Each arm of a cargo drone is a carbon tube, 40 mm outside, held by two clamps. The tube slides in endwise and must come out again for repair.

Measured from the tube's axis:
- The mounting face is 24 mm below. Two M4 bolts rise from it, 25.5 mm to each side, and enter by 10 to 11 mm.
- Two 3 mm dowels, 16 mm to each side, stand 4 mm out of that face.
- An M4 screw enters a hole in the top of the tube, midway along the clamp. Its seat is 25 mm above the axis, and also carries a cover or a strut on some clamps.
- The lowest cover leaves 30 mm above the axis.

Worst load: 105 N at the rotor, 669 mm from the far clamp, with 66 mm between clamps. That is 1,064 N upward. 160 a year.

The tube must slide freely and then be gripped without crushing, so I bore a closed ring to 40.1 mm and slit it on one side only. An M4 pinch screw closes the 2 mm slit. A split cap would need two screws and a second piece.

The ring is 12 mm wide, 11 mm of it between the lead-ins, which spreads 1,064 N over 440 mm² of tube, about 2.4 MPa. Its wall is 3 mm, and a flat crown gives the locking screw 5 mm of thread.

On the slit side a tall ear carries the pinch screw from above and the mounting bolt from below in one tapped line. On the other side the foot is just 12 mm high, enough for the bolt. Each bolt takes 532 N.

It is milled from 6061-T6 and anodised. Dowel holes are 3.03 mm for easy assembly, and the bore has 0.5 mm lead-ins.

The part in FreeCAD (millimetres):

```python
"""Root clamp. Two of these hold each tube; the tube runs along x."""

import math

import FreeCAD as App
import Part
from FreeCAD import Vector

TUBE_D = 40
SOCKET_D, LEAD_IN = TUBE_D + 0.1, 0.5
M4_HOLE = 4.5
CORNER_R = 3.2
CLAMP_W, CLAMP_RISE, CLAMP_R, CLAMP_CROWN, CLAMP_BOLT, CLAMP_HALF, CLAMP_EAR, CLAMP_FOOT, SLIT, SPOT_FACE = 12, 24, 23, 25, 25.5, 31, 8, 12, 2, 8
DOWEL_Y = 16
DOWEL_D = 3
DOWEL_DEPTH = 5
EASY = 0.03
SIDES = (1, -1)


def blended(body, radius=CORNER_R):
    """The outline with the cutter's radius in its inside corners."""
    # The inside corners are where the straight sides meet the round of CLAMP_R
    corners = []
    for e in body.Edges:
        c = e.CenterOfMass
        if abs(c.x) < 0.01 and abs(math.hypot(c.y, c.z) - CLAMP_R) < 0.01:
            corners.append(e)
    return body.makeFillet(radius, corners)


def clamp_outline():
    """Seen along the tube, which lies at the origin; the slit is on the side of +y."""
    points = [(-CLAMP_HALF, -CLAMP_RISE), (CLAMP_HALF, -CLAMP_RISE), (CLAMP_HALF, CLAMP_EAR), (10, CLAMP_EAR), (10, 15), (5, CLAMP_CROWN), (-5, CLAMP_CROWN),
              (-10, 15), (-10, CLAMP_FOOT - CLAMP_RISE), (-CLAMP_HALF, CLAMP_FOOT - CLAMP_RISE)]
    wire = Part.makePolygon([Vector(-CLAMP_W / 2, y, z) for y, z in points + points[:1]])
    body = Part.Face(wire).extrude(Vector(CLAMP_W, 0, 0))
    ring = Part.makeCylinder(CLAMP_R, CLAMP_W, Vector(-CLAMP_W / 2, 0, 0), Vector(1, 0, 0))
    return blended(body.fuse(ring).removeSplitter())


clamp = clamp_outline()
clamp = clamp.cut(Part.makeCylinder(SOCKET_D / 2, CLAMP_W, Vector(-CLAMP_W / 2, 0, 0), Vector(1, 0, 0)))
clamp = clamp.makeChamfer(LEAD_IN, [e for e in clamp.Edges if isinstance(e.Curve, Part.Circle) and abs(e.Curve.Radius - SOCKET_D / 2) < 0.01])

cuts = [
    Part.makeBox(CLAMP_W, 16, SLIT, Vector(-CLAMP_W / 2, CLAMP_BOLT - 8, -SLIT / 2)),
    Part.makeCylinder(M4_HOLE / 2, CLAMP_EAR, Vector(0, CLAMP_BOLT, 0)),
    Part.makeCylinder(SPOT_FACE / 2, CLAMP_EAR, Vector(0, CLAMP_BOLT, CLAMP_EAR)),
    Part.makeCylinder(2, CLAMP_CROWN),
]
for side in SIDES:
    cuts.append(Part.makeCylinder(2, CLAMP_RISE, Vector(0, side * CLAMP_BOLT, -CLAMP_RISE)))
    cuts.append(Part.makeCylinder((DOWEL_D + EASY) / 2, DOWEL_DEPTH, Vector(0, side * DOWEL_Y, -CLAMP_RISE)))
for tool in cuts:
    clamp = clamp.cut(tool)

result = clamp.removeSplitter()
Part.show(result)
```
